- Joins two joints of a robotic arm: the elbow (J4) turns it, and it carries the forearm's roll joint (J5).
- Datum: on J4's axis, x along it; z runs along the forearm, y to its back.
- J4's output: face at x = -56, 40 mm pilot, six M5 threads on a 52 mm circle, 4 mm dowel.
- J5's output: axis at y = 53, face at z = 86, 32 mm pilot, six M4 threads on a 44 mm circle, 3 mm dowel; the forearm is 116 mm across there.
- The upper arm's barrel, 60 mm in radius, lies round J4's axis from x = -55 to 90. The yoke turns about it through 175°.
- Leads in a flat bundle, 10 by 3 mm, run from J5's bore to J4's. A clip holds their coupling, on one M3 screw midway between two of J4's screws.
- A cover closes the neck toward the barrel, on two M3 screws, each midway between two of J5's.
- An 82 mm cap closes the end at x = -95: 63 mm opening, four M2.5 screws on a 72 mm circle, an O-ring of 2 mm cord round its lip.
- Loads: 71 Nm from weight, 100 Nm peak at J4, 35 Nm at J5.
- 120 a year, wiped daily.

The two axes stand square to each other with a barrel in between, so the part is a hub beside the barrel and a neck that wraps behind it. A356, sand cast round one core that also forms the saddle and then hardened to T6, gives this in one piece. The joints' faces, the plates behind them and the cap's end are machined.

The saddle clears the barrel by 3 mm, as both surfaces stay as cast. It leaves the neck open on one side, which is the weak place. Two haunches inside tie the neck to the hub plate. They leave a 22 mm throat for the leads, flaring toward J5. I estimate 62 MPa at the neck's corners with the full load, against a yield of 165 in T6 (as cast it is only about half); a loaded casting must confirm it.

Both outputs are bolted through 8 mm plates, faced for the screw heads. Four of J5's screws can be reached through the open saddle. The other two get 7.5 mm access holes, just wide enough for their 7 mm heads.

The part in CadQuery (millimetres):

```python
"""Elbow yoke."""

import math
import cadquery as cq

FOREARM_BEHIND = 53  # J5 behind J4
J4_FACE, J5_FACE = -56, 86
WALL = 4.5  # of the cast links
SADDLE_GAP = 3  # between a yoke and the barrel that it wraps; both stay as cast, but the yoke's hub is faced to beyond the barrel's rim
ELBOW_R = 60
ELBOW_HUB = [(ELBOW_R - 1, J4_FACE), (ELBOW_R - 1.5, -76), (41, -95)]
ELBOW_YOKE = [(6, -80, 30, -1, 51, 2.5), (20, -83, 44, -2, 78, 2.4), (40, -82, 52, -3, 98, 2.3), (62, -71, 57, -4, 108, 2.1), (J5_FACE, -58, 58, -5, 111, 2)]


def section(z, x0, x1, y0, y1, n):
    """A limb's outline at z. n: 2 an ellipse, more is fuller. It is widest on the parting plane, x = 0."""
    mid_y, edges = (y0 + y1) / 2, []
    for side, x_end in ((1, x1), (-1, x0)):
        fine = []
        for k in range(401):
            t = k * math.pi / 400
            x = x_end * abs(math.sin(t)) ** (2 / n) if 0 < k < 400 else 0
            y = mid_y - side * (y1 - mid_y) * math.copysign(abs(math.cos(t)) ** (2 / n), math.cos(t))
            fine.append(cq.Vector(x, y, z))
        run = [0]
        for a, b in zip(fine, fine[1:]):
            run.append(run[-1] + (b - a).Length)
        points = [fine[0]]
        for k in range(1, 10):
            s = run[-1] * k / 10
            i = sum(r <= s for r in run) - 1
            points.append(fine[i] + (fine[i + 1] - fine[i]) * ((s - run[i]) / (run[i + 1] - run[i])))
        points.append(fine[-1])
        tangents = [cq.Vector(way * side * run[-1] / 10, 0, 0) for way in (1, -1)]
        edges.append(cq.Edge.makeSpline(points, tangents=tangents, parameters=list(range(11)), scale=False))
    return cq.Wire.assembleEdges(edges)


def row_at(rows, z):
    """The row at z, on curves that pass through the given rows and never overshoot them."""
    rates = [[(v - u) / (b[0] - a[0]) for u, v in zip(a, b)] for a, b in zip(rows, rows[1:])]
    slopes = [rates[0], *([2 * p * q / (p + q) if p * q > 0 else 0 for p, q in zip(a, b)] for a, b in zip(rates, rates[1:])), rates[-1]]
    k = min(max(sum(r[0] <= z for r in rows) - 1, 0), len(rows) - 2)
    h = rows[k + 1][0] - rows[k][0]
    t = (z - rows[k][0]) / h
    return [(1 + 2 * t) * (1 - t) ** 2 * a + t * (1 - t) ** 2 * h * p + t * t * (3 - 2 * t) * b + t * t * (t - 1) * h * q for a, b, p, q in zip(rows[k], rows[k + 1], slopes[k], slopes[k + 1])]


def limb(rows, start, end, wall=0, step=14):
    """A smooth solid through the rows, from z = start to end; with wall, the room inside it."""
    count, wires = max(round((end - start) / step), 4), []
    for k in range(count + 1):
        z = start + (end - start) * k / count
        row, low, high = (row_at(rows, z + d) for d in (0, -4, 4))
        sides = [row[i] + (1 if i % 2 else -1) * wall * math.hypot(1, (high[i] - low[i]) / 8) for i in range(1, 5)]
        wires.append(section(z, *sides, row[5]))
    return cq.Solid.makeLoft(wires)


def drum(radius, x0, x1):
    """A cylinder along x."""
    return cq.Workplane(cq.Plane((x0, 0, 0), (0, 0, 1), (1, 0, 0))).circle(radius).extrude(x1 - x0)


def turned(points):
    """A piece turned about z, from its (radius, z) corners."""
    return cq.Workplane("XZ").polyline(points).close().revolve(360, (0, 0, 0), (0, 1, 0))


CLEAR = {4: 4.5, 5: 5.5}
HEAD = {4: 7, 5: 8.5}  # ISO 4762
TIGHT = 0.02  # on the diameter of a dowel's hole


def polar(radius, angle):
    return (radius * math.cos(math.radians(angle)), radius * math.sin(math.radians(angle)))


HUB_PLATE = 8
DOWEL_ANGLE = 30
MEDIUM = dict(pilot=20, link_r=26, link_screw=5, dowel=4)
SMALL = dict(pilot=16, link_r=22, link_screw=4, dowel=3)


def along_x(x, turn=0):
    """A place whose z points along +x; at no turn its x points down the arm."""
    return cq.Location((x, 0, 0), (0, 1, 0), 90) * cq.Location((0, 0, 0), (0, 0, 1), turn)


CAP_SCREW_R, CAP_OPENING = 36, 31.5
CAP_FLANGE = 6
CAP_SCREW = 2.5
REBATE = 2.3
REBATE_DEPTH = 1.5
CLIP_ANGLE = 210
ELBOW_PILLARS = (210, 330)
FITTING_SCREW = 3
CAST_PLATE = HUB_PLATE + 2  # before it is faced for the screw heads
THROAT = 22
ELBOW_FLARE = 40
ELBOW_THROAT_LEAN = 45
HAUNCH_FILLET = 3
ELBOW_PLUG = 7.5


def output_seat(pilot, link_r, link_screw, dowel, tapped):
    """What is machined out of a link for a joint's output that is screwed to it: pilot bore, screw holes with a face for the heads, dowel hole, and tapped holes for a clip or cover."""
    head_room = link_r + HEAD[link_screw] / 2 + 0.5
    plate = cq.Workplane("XY", origin=(0, 0, -HUB_PLATE - 0.5))
    return (
        turned([(0, 0.5), (pilot + 1, 0.5), (pilot, -0.5), (pilot, -HUB_PLATE), (head_room, -HUB_PLATE), (head_room, -CAST_PLATE - 1), (0, -CAST_PLATE - 1)])
        .union(plate.polarArray(link_r, 0, 360, 6).circle(CLEAR[link_screw] / 2).extrude(HUB_PLATE + 1))
        .union(plate.pushPoints([polar(link_r, DOWEL_ANGLE)]).circle((dowel + TIGHT) / 2).extrude(HUB_PLATE + 1))
        .union(plate.pushPoints([polar(link_r, a) for a in tapped]).circle(FITTING_SCREW / 2).extrude(HUB_PLATE + 1))
        .val()
    )


# The two of J5's screws that can't be reached through the saddle.
elbow_plugs = [(x, FOREARM_BEHIND + y) for x, y in (polar(SMALL["link_r"], a) for a in (60, 120))]

# The hub, a barrel about x, with the limb
(rim_r, rim_x), (side_r, side_x), (end_r, end_x) = ELBOW_HUB
skin = (
    cq.Workplane("XZ")
    .moveTo(end_x, 0)
    .lineTo(rim_x, 0)
    .lineTo(rim_x, rim_r)
    .lineTo(side_x, side_r)
    .tangentArcPoint((end_x, end_r), relative=False)
    .close()
    .revolve(360, (0, 0, 0), (1, 0, 0))
    .union(cq.Workplane(obj=limb(ELBOW_YOKE, ELBOW_YOKE[0][0], J5_FACE)))
)

# What the yoke's haunches leave of the room in its neck: a throat behind the hub's face, which flares before it
half = [(2 * J4_FACE, THROAT / 2), (J4_FACE, THROAT / 2), (-2 * J4_FACE, THROAT / 2 - 3 * J4_FACE * math.tan(math.radians(ELBOW_FLARE)))]
lean = math.radians(ELBOW_THROAT_LEAN)
throat = (
    cq.Workplane(cq.Plane((0, 0, 0), (1, 0, 0), (0, math.sin(lean), math.cos(lean))))
    .polyline([(x, -y) for x, y in half] + half[::-1])
    .close()
    .extrude(-3 * J4_FACE)
)
neck = (
    cq.Workplane(obj=limb(ELBOW_YOKE, 20, J5_FACE - CAST_PLATE, WALL))
    .intersect(throat)
    .edges("%LINE and >Z")
    .fillet(HAUNCH_FILLET)
    .cut(drum(ELBOW_R - WALL - 3.5, J4_FACE - CAST_PLATE, 90))
    .cut(cq.Workplane("XY").pushPoints(elbow_plugs).circle(ELBOW_PLUG / 2 + 3).extrude(28))
)

# The room in the hub
inner, plate, end = ELBOW_R - WALL - 1.5, J4_FACE - CAST_PLATE, end_x + CAP_FLANGE
hub_room = turned([(0, plate), (inner - 3, plate), (inner, plate - 3), (inner - 0.5, end + 12), (inner - 9, end), (0, end)])
room = cq.Workplane(obj=hub_room.val().moved(along_x(0))).union(neck)

cap = cq.Workplane(cq.Plane((end_x, 0, 0), (0, 0, -1), (-1, 0, 0)))

result = (
    skin.cut(drum(ELBOW_R + SADDLE_GAP, J4_FACE, 90))
    .cut(room)
    .cut(output_seat(**MEDIUM, tapped=[CLIP_ANGLE]).moved(along_x(J4_FACE, turn=-70)))
    .cut(output_seat(**SMALL, tapped=ELBOW_PILLARS).moved(cq.Location((0, FOREARM_BEHIND, J5_FACE))))
    .cut(cap.circle(CAP_OPENING).extrude(-CAP_FLANGE - 1))
    .cut(cap.circle(CAP_OPENING + REBATE).extrude(-REBATE_DEPTH))
    .cut(cap.polarArray(CAP_SCREW_R, 0, 360, 4).circle(CAP_SCREW / 2).extrude(-CAP_FLANGE - 0.5))
    .cut(cq.Workplane("XY", origin=(0, 0, 5)).pushPoints(elbow_plugs).circle(ELBOW_PLUG / 2).extrude(40))
)
```
